The drive pinion in a robot's wrist pushes outward on its bearing, and something must hold that bearing in. Origin is the pinion's axis, at the aluminium housing's machined face. The bearing's bore there is Ø22; a shim ring, Ø22 outside and Ø16 inside, lies on the bearing, and your part must press on it, level with the face.

The face is about 56 × 27 mm: it runs from x = −40 to +17, and narrows to about 18 mm in height beyond x = −17. An overhang of 2 mm does no harm. Threads, M3 at most, will follow your pattern.

Thrust is 1,230 N at peak. If the part gives way, the gear mesh opens. Grease inside, spatter outside. Make 1,000 a year.

Stiffness under the shim is what counts, and the pressing face must be flat. A plain S235 plate does this. It is laser cut 5 mm thick, then 1 mm is milled off the inner face, because sheet as rolled would not hold the shim evenly. That face stays free of the powder coat.

Three of the four M3 screws stand about 15.5 mm from the axis, as near as the 22 mm bore allows with metal left round their threads. The fourth holds down the narrow tail, under which the housing is solid. Liquid sealant on the joint round the bore keeps the grease in.

Taken as a strip, the finished 4 mm plate carries 615 N × 5.9 mm = 3.6 N m over 28.5 mm of width: 48 MPa. At 2 mm it would see four times the stress and bend eight times as far. The outline follows the housing's boss, 58 mm long.

CAD program (OpenSCAD, mm):

```openscad
// Pinion cap. Here the pinion's axis stands at x = 18.55, y = -46, and the housing's machined face at z = 1; the finished plate lies on it, toward +z.

$fn = 96;

eps = 0.01;

SCREW_CLEARANCE = 3.4;  // M3

PINION_DOWN = 46;
CAP_T = 4;
CAP_STOCK = 1;
PINION_BOSS = [[-22, -56], [1, -56], [8, -60.5], [36, -60.5], [36, -32], [8, -32], [1, -36], [-22, -36]];
PINION_BOSS_R = 5;
PINION_CAP_SCREWS = [[-16, -PINION_DOWN], [3, -PINION_DOWN], [31, -PINION_DOWN - 9], [31, 9 - PINION_DOWN]];

// Rounds the outer corners, then the inner ones.
module rounded(r) {
    offset(r = -r) offset(delta = r)
        offset(r = r) offset(delta = -r)
            children();
}

module pinion_cap_flat() {
    rounded(PINION_BOSS_R) polygon(PINION_BOSS);
}

module cap() {
    translate([0, 0, CAP_STOCK])
        difference() {
            linear_extrude(CAP_T) pinion_cap_flat();

            // screw holes
            for (p = PINION_CAP_SCREWS)
                translate([p[0], p[1], -eps])
                    cylinder(d = SCREW_CLEARANCE, h = CAP_T + 2 * eps);
        }
}

cap();
```
